Each end panel of a pallet shuttle slides onto two locating pins and is then held by two screws driven from above. I need the small piece on the panel's back that each screw holds down; 1,200 a year.

From the panel's back, the bulkhead is 41 mm away. A bracket on it has a level top face, 36 mm wide, which ends 2 mm short of the panel; its M4 thread is 12 mm from the panel's back. Your piece lies on that face. The pins set the panel's position, so the screw mustn't fight them. Pushes on the panel go elsewhere; allow 80 N up or down at the screw.

This is a tab, 20 long and 24 wide, laser cut from 4 mm S235 and welded on edge to the panel's back. It reaches 8 mm past the screw and stays 21 mm short of the bulkhead.

The hole is 5.5 mm for an M4 screw. That gives 0.75 mm of play all round, so the pins locate the panel sideways, the standoffs that carry them stop it lengthwise against the bulkhead, and the screw only clamps; a button head still covers the hole. In height the hole gives no play, so the tab is welded in a jig that sets its underside 52 mm above the pins' axes, level with the bracket. At the tab's root, 80 N × 12 mm / (24 × 4²/6) = 15 MPa. Weld it along the top only: a bead underneath would meet the bracket's end, 2 mm from the panel, and hold the panel off its seat. A fillet with 3 mm legs has a 2.1 mm throat and carries 80 N × 12 mm / (24 × 2.1²/6) = 54 MPa, still far below the 235 MPa at which S235 yields. The 4 mm plate is chosen to weld without burning through and to stay flat, not for strength. The free corners have a 4 mm radius, which keeps them from catching hands and cables. It gives no lead-in over the bracket, so lift the panel slightly until its tabs are on the brackets.

The part in CadQuery (millimetres):

```python
"""Panel lug. Stands on the panel's back along x = 0."""

import cadquery as cq

HALF_L = 559
SEAM_X = 515
SKIN_T = 3
PANEL_X = HALF_L - SKIN_T
PANEL_LUG = (20, 24)
LEDGE_T = 4
BRACKET_SEAT = 29
CLEAR = {3: 3.4, 4: 4.5, 5: 5.5, 6: 6.6, 8: 9, 10: 11}

lug = (
    cq.Workplane("XY")
    .box(*PANEL_LUG, LEDGE_T, centered=(False, True, False))
    .translate((-PANEL_LUG[0], 0, 0))
    .edges("|Z and <X")
    .fillet(4)
    .cut(
        cq.Workplane("XY")
        .center(SEAM_X + BRACKET_SEAT - PANEL_X, 0)
        .circle(CLEAR[5] / 2)
        .extrude(LEDGE_T)
    )
)

result = lug
```
